- A rail inside a vending coil, on which round tins stand while the coil pushes them off a tray's end. Distances run inward from the tray floor's open edge, heights from its underside.
- Ten tins, 70 across, 27 thick, 30 g each. Their centres should be level with the coil's crown, 63 high.
- Coil: 56.5 inside, axis 32.9 high. Its tip stands at 3, give or take 4, and it can roll 7 to the side.
- Tray: floor 1 thick; a slot at 18, 5 long and 13 wide; just outside the edge an eye 12.4 wide, from -3.4 to 1 high.
- Inner end: the coil's turning drive has its face at 370.6, with a blind bore of 5.4 on the axis, narrowing slightly.
- Fitted and removed by hand from the open end.
- 1,000 a year.

The rail may touch the tray only beyond the coil's tip, so it is a beam held at its two ends. A tin of 35 radius with its centre at 63 puts the top at 28. The underside is at 8.5: a coil rolled 7 aside comes up to about 8 under the rail's edge.

Ten tins weigh 3 N. Over 378 mm, with 12 x 19.5 outside, 2 mm flanges and a 1.2 web (4,060 mm⁴), ABS sags about 0.2, which the remaining gap allows.

A post 11 clear of the coil's tip leads down to a tongue. It passes through the eye and under the floor, where a 0.9 catch springs into the slot. A 5 mm journal at the far end enters the drive's bore by 8 and rests while the bore turns round it. The nose slopes, so that each tin leans off.

Catch, journal and slope in one piece justify a mould at this number. The pockets are cored from both sides to the middle web, so the mould simply opens sideways.

CAD program (FreeCAD, mm):

```python
"""Tin lifter. A rail in the coil that raises the tins. Its tongue lies in the eye of the tray's stirrup and latches under the floor; its far end rests in the coupler, the coil's turning drive.
The tray floor's open edge is at x = -157, and x runs inward; the floor's underside is at z = 0."""

import math

import FreeCAD as App
import Part
from FreeCAD import Vector

TRAY_X = (-157, 224)
TRAY_T = 1
LATCH_X, LATCH_SLOT = -139, (5, 13)  # takes the lifter's catch
STIRRUP_EYE = (12.4, -3.4)
WIRE, COIL_R = 3.5, 30
AXIS_Z = TRAY_T + COIL_R + WIRE / 2 + 0.15
LIFTER_W, LIFTER_Z, LIFTER_X, LIFTER_RAMP, LIFTER_NOSE, LIFTER_WALL = 12, (8.5, 28), (-168, 212.9), -136, 11, 2  # it clears a coil that has rolled to the lane's side
LIFTER_POST = -165  # 11 past the coil's tip, whose length varies by 4
LIFTER_TONGUE, LIFTER_CATCH, LIFTER_WEB, LIFTER_PLAY = 2.2, 0.9, 1.2, 0.2
LIFTER_END, JOURNAL_D, JOURNAL_L = 2.6, 5, 9  # its far end rests in the coupler
DRAFT = 0.6


def outline(points, y, inset=0, radius=0):
    """Closed wire at y through counterclockwise (x, z) points, with corners of the given radius, then moved in by inset."""
    corners = [Vector(x, y, z) for x, z in points]
    inward = [(b - a).normalize().cross(Vector(0, 1, 0)) for a, b in zip(corners, corners[1:] + corners[:1])]
    if not radius:
        moved = []
        for i, corner in enumerate(corners):
            n1, n2 = inward[i - 1], inward[i]
            moved.append(corner + (n1 + n2) * (inset / (1 + n1.dot(n2))))
        return Part.makePolygon(moved + moved[:1])
    arcs = []
    for i, corner in enumerate(corners):
        n1, n2 = inward[i - 1], inward[i]
        centre = corner + (n1 + n2) * (radius / (1 + n1.dot(n2)))
        r = radius - inset
        arcs.append((centre - n1 * r, centre - (n1 + n2).normalize() * r, centre - n2 * r))
    edges = []
    for arc, following in zip(arcs, arcs[1:] + arcs[:1]):
        edges.append(Part.Arc(*arc).toShape())
        edges.append(Part.LineSegment(arc[2], following[0]).toShape())
    return Part.Wire(edges)


(nose, end), (low, top), wall = LIFTER_X, LIFTER_Z, LIFTER_WALL
edge, under, sole = TRAY_X[0] - LIFTER_PLAY, -LIFTER_PLAY / 2, STIRRUP_EYE[1] + LIFTER_PLAY / 2
hook, tip = LATCH_X - LATCH_SLOT[0] / 2 + LIFTER_PLAY, LATCH_X + LATCH_SLOT[0] / 2 - 0.5
post, crown = end - LIFTER_END, AXIS_Z + JOURNAL_D / 2 + 1

profile = [
    (nose, sole), (edge, sole), (edge + 5, -LIFTER_TONGUE), (tip - 1, -LIFTER_TONGUE), (tip, -1.6), (tip, -0.8), (hook + 1, LIFTER_CATCH), (hook, LIFTER_CATCH), (hook, under),
    (edge, under), (edge, LIFTER_CATCH), (LIFTER_POST, LIFTER_CATCH), (LIFTER_POST, low),
    (end, low), (end, crown), (post, crown), (post, top), (LIFTER_RAMP, top), (nose, LIFTER_NOSE),
]
inset = LIFTER_W / 2 * math.tan(math.radians(DRAFT))
lifter = Part.makeLoft([outline(profile, -LIFTER_W / 2, inset), outline(profile, 0), outline(profile, LIFTER_W / 2, inset)], True, True)

pocket = [(LIFTER_POST + wall, low + wall), (post, low + wall), (post, top - wall), (LIFTER_RAMP + 0.5, top - wall), (LIFTER_POST + wall, LIFTER_NOSE + 0.6)]
inset = (LIFTER_W - LIFTER_WEB) / 2 * math.tan(math.radians(1))
for side in (-1, 1):  # cored from both sides to a middle web
    mouth = outline(pocket, side * LIFTER_W / 2, 0, 0.5)
    floor = outline(pocket, side * LIFTER_WEB / 2, inset, 0.5)
    lifter = lifter.cut(Part.makeLoft([mouth, floor], True, True))

journal = Part.makeCylinder(JOURNAL_D / 2, JOURNAL_L + LIFTER_END / 2, Vector(end - LIFTER_END / 2, 0, AXIS_Z), Vector(1, 0, 0))
journal = journal.makeChamfer(1, [e for e in journal.Edges if e.BoundBox.XMin > end])
lifter = lifter.fuse(journal).removeSplitter()

result = lifter
Part.show(result)
```
